This pinion drives the output gear of a small servo and takes the highest tooth load in it. Heights are from the pinion's lower end.

- Output gear: hardened steel, 40 teeth, module 0.4, 20 degrees, centre distance 10 mm, teeth from 0.1 to 4.6 mm. Its profile shift can follow the pinion's.
- A bronze wheel, 2.85 mm thick, sits on the pinion from 5.1 to 7.95 mm and brings in 0.56 N m. Its hole can be cut to suit.
- The pinion spins on a fixed, hardened 2 mm pin.
- Brass thrust faces lie at -0.05 and 8.15 mm.
- Tooth force 260 N at stall, 470 rpm, greased, play kept small.
- 20,000 a year.

With 40 teeth at 10 mm centres, the pinion has ten. Over the 4.5 mm face, 260 N makes 144 MPa before a tooth factor of about 3, and the same few teeth take every stall. So it is 16MnCr5, turned, hobbed and case-hardened.

A profile shift of +0.4 all but removes the undercut of ten teeth. It also leaves 0.64 mm between root and bore, against 0.48 without it.

The teeth run for 5.1 mm, past both faces of the output gear. Above that they are turned down to 4.2 mm across, which forms a shoulder for the wheel and a stub with ten low keys. These carry 0.56 N m / 1.9 mm, about 300 N, on some 10 mm² of flank: 30 MPa. A lead-in starts the stub in its hole. The bore is 2.03 mm, enough to spin on the pin with little tilt, with a lead-in at each end.

CAD program (build123d, mm):

```python
"""Third pinion."""

import math
from build123d import *

LEAD_IN = 0.3
MESH_4 = (0.4, 10, 40, 0.4, 20)


def tip_d(gear):
    module, teeth, shift, _ = gear
    return module * (teeth + 2 + 2 * shift)


def pinion_of(mesh):
    return mesh[0], mesh[1], mesh[3], mesh[4]


def polar(r, angle, centre=(0, 0)):
    return centre[0] + r * math.cos(math.radians(angle)), centre[1] + r * math.sin(math.radians(angle))


Z_OUTPUT = 23.0
OUTPUT_T = 4.5
WHEEL_GAP = 0.5
PINION_3_BORE = 2.03
STUB_3_D = 4.2
WHEEL_3_T = 2.85
Z_PINION_3 = 22.9
Z_WHEEL_3 = Z_OUTPUT + OUTPUT_T + WHEEL_GAP


def turned(points):
    """A half section in the XZ plane, from (radius, height) points."""
    with BuildSketch(Plane.XZ) as section:
        Polygon(*points, align=None)
    return section.sketch


def socket(at, d, mouth, floor):
    """A round seat from the height of its mouth, where it has a lead-in, to that of its floor."""
    r, lead = d / 2, math.copysign(LEAD_IN, floor - mouth)
    with BuildPart() as seat:
        revolve(Pos(at) * turned([(0, mouth), (r + LEAD_IN, mouth), (r, mouth + lead), (r, floor), (0, floor)]), Axis(at, (0, 0, 1)))
    return seat.part


def teeth_outline(gear, thinned=0.0, tip=None):
    """An involute spur gear with a tooth on +x; tip cuts the teeth down to that diameter."""
    module, teeth, shift, pressure_angle = gear
    pitch_r, alpha = module * teeth / 2, math.radians(pressure_angle)
    base_r, root_r = pitch_r * math.cos(alpha), pitch_r - module * (1.25 - shift)
    tip_r = (tip or tip_d(gear)) / 2
    thickness = module * (math.pi / 2 + 2 * shift * math.tan(alpha)) - thinned

    def half_angle(r):
        roll = math.acos(min(base_r / r, 1))
        return math.degrees(thickness / (2 * pitch_r) + math.tan(alpha) - alpha - math.tan(roll) + roll)

    foot_r = max(base_r, root_r)
    flank = (foot_r, foot_r + 0.4 * (tip_r - foot_r), tip_r)
    step = 360 / teeth
    with BuildSketch() as outline:
        with BuildLine():
            for k in range(teeth):
                a = k * step
                ThreePointArc(*[polar(r, a - half_angle(r)) for r in flank])
                ThreePointArc(*[polar(tip_r, a + side * half_angle(tip_r)) for side in (-1, 0, 1)])
                ThreePointArc(*[polar(r, a + half_angle(r)) for r in flank[::-1]])
                if foot_r > root_r:
                    for side in (-1, 1):
                        Line(*[polar(r, a + side * half_angle(foot_r)) for r in (root_r, foot_r)])
                ThreePointArc(polar(root_r, a + half_angle(root_r)), polar(root_r, a + step / 2), polar(root_r, a + step - half_angle(root_r)))
        make_face()
    return outline.sketch


def pinion(mesh, bore, length, stub_d, stub_end, shoulder):
    """A pinion that spins on its pin, with its teeth turned down to stub_d from one end to the shoulder."""
    r, lead = stub_d / 2, math.copysign(LEAD_IN, shoulder - stub_end)
    with BuildPart() as gear:
        extrude(teeth_outline(pinion_of(mesh)), amount=length)
        revolve(turned([(r - LEAD_IN, stub_end), (r, stub_end + lead), (r, shoulder), (stub_d, shoulder), (stub_d, stub_end)]), mode=Mode.SUBTRACT)
        add([socket((0, 0), bore, 0, length / 2), socket((0, 0), bore, length, length / 2)], mode=Mode.SUBTRACT)
    return gear.part


length = Z_WHEEL_3 + WHEEL_3_T - Z_PINION_3

result = pinion(MESH_4, PINION_3_BORE, length, STUB_3_D, length, Z_WHEEL_3 - Z_PINION_3)
```
